Background: a bridge weighing several tonnes runs on profile rails along the top of two long walls. On each wall one rail is the master and must be straight sideways. It is pressed against a fixed edge while its screws are tightened. Design that edge.

- The rail is 7,245 mm long and 45 mm wide. Its flank is upright for the first 11.4 mm above the bed.
- Guide blocks 140 mm long run along the rail. Their undersides pass 9.5 mm above the bed and reach 20.5 mm out from the rail's flank.
- Beside the rail, 60 mm of the bed is free.
- The bed is a welded steel frame, milled after welding. 6 mm comes off the rail's seat, the last 2 mm of it after stress relief.
- Peak side load is 14 kN, passed on through two blocks.
- Two walls a machine, twelve machines a year.

Milling a step out of the bed itself would mean a thicker plate over its whole width. A strip added beside the rail costs far less. It is bright flat bar in S235, sawn to length. Welded to the unmilled bed, it would end up 8 + 6 = 14 mm above the seat, and the blocks would strike it. So a land beside the seat is cut to the seat's finished height during roughing. The strip is stitch-welded onto that land and stress-relieved with the bed. Its edge is then milled in the same set-up as the rail's seat, so that the two are true to each other.

Height is the tight size. At 8 mm the strip touches only the upright part of the rail's flank and leaves 1.5 mm under the passing blocks. It is 19 mm wide. Under 14 kN the contact over two block lengths is 14,000 / (2 x 140 x 8) = 6.25 MPa.

Bright bar commonly comes in 3 m lengths, so each rail gets three pieces of 2,415 mm. Small gaps between them don't matter to a rail that bridges them.

CAD program (CadQuery, mm):

```python
"""X shoulder. Its length runs along z and its height along y; the origin is its middle, 4 mm above the bed."""

import cadquery as cq

SEAT_STOCK = 6
PAD_T = 25 - SEAT_STOCK
X_RAIL_L = 7245
SHOULDER_W = PAD_T
SHOULDER_H = 8

length = X_RAIL_L / 3

result = cq.Workplane("XY").box(SHOULDER_W, SHOULDER_H, length)
```
